This screw sits on the upper end of a dial gauge's spindle and forms both of its end stops.

- Spindle end: M2 thread, 5.5 mm deep in a 7 mm hole. A keyway's floor passes 1.35 mm from the axis and cuts through the end face.
- On the end face lie a washer (2.6 mm hole, 0.8 mm thick) and a polyurethane buffer (4 mm outside, 2.5 mm bore, 6 mm long), which should be squeezed by 0.2 mm.
- When the spindle is pulled down, the washer lands on a ledge. The spindle must run on, squeezing the buffer.
- When it is pushed up, the screw meets a second 4 mm buffer.
- A spring of 4.5 mm inside diameter surrounds everything above the washer.
- 100 N by hand in either direction.
- Fitted from above with a screwdriver; 3,000 a year.

The washer must slide while the screw stays tight, which calls for a shoulder screw. Its plain shank is 2.5 mm thick and 6.6 mm long: washer and buffer together, less the 0.2 mm squeeze. The shank's end bears on the spindle, and at 1.25 mm radius it stays inside the keyway's floor.

The head is 4.2 mm across, so it covers the 4 mm buffers and still passes the spring by 0.15 mm on each side. It is 1.5 mm thick, with a slot 1 mm wide and 0.7 mm deep.

The M2 thread ends in a relief 1.5 mm thick and 0.9 mm long, so that the shoulder seats fully. That neck is the weakest section: 100 N on 1.77 mm² is 57 MPa, little for 42CrMo4 steel. Below it, 3.6 mm of thread hold. The screw is turned from bar and blackened.

CAD program (OpenSCAD, mm):

```openscad
// Top screw.

$fn = 96;

eps = 0.01;

FINE_EDGE = 0.15;
M2 = 2;
// head, its slot (width, depth) and thread relief
HEAD_D = 4.2;
HEAD_L = 1.5;
HEAD_SLOT = [1, 0.7];
RELIEF_L = 0.9;
SPRING_SEAT_T = 0.8;
BUFFER_BORE = 2.5;
BUFFER_L = 6;
BUFFER_SQUEEZE = 0.2;
TOP_SHANK = 4.5;
TOP_NECK_D = 1.5;
SHOULDER_L = SPRING_SEAT_T + BUFFER_L - BUFFER_SQUEEZE;

// origin at the shoulder that is tightened
module screw() {
    rotate_extrude()
        polygon([
            [0, -TOP_SHANK],
            [M2 / 2 - FINE_EDGE, -TOP_SHANK],
            [M2 / 2, -TOP_SHANK + FINE_EDGE],
            [M2 / 2, -RELIEF_L],
            [TOP_NECK_D / 2, -RELIEF_L],
            [TOP_NECK_D / 2, 0],
            [BUFFER_BORE / 2, 0],
            [BUFFER_BORE / 2, SHOULDER_L],
            [HEAD_D / 2, SHOULDER_L],
            [HEAD_D / 2, SHOULDER_L + HEAD_L],
            [0, SHOULDER_L + HEAD_L]
        ]);
}

module slot() {
    translate([-HEAD_D, -HEAD_SLOT[0] / 2, SHOULDER_L + HEAD_L - HEAD_SLOT[1]])
        cube([2 * HEAD_D, HEAD_SLOT[0], HEAD_SLOT[1] + eps]);
}

difference() {
    screw();
    slot();
}
```
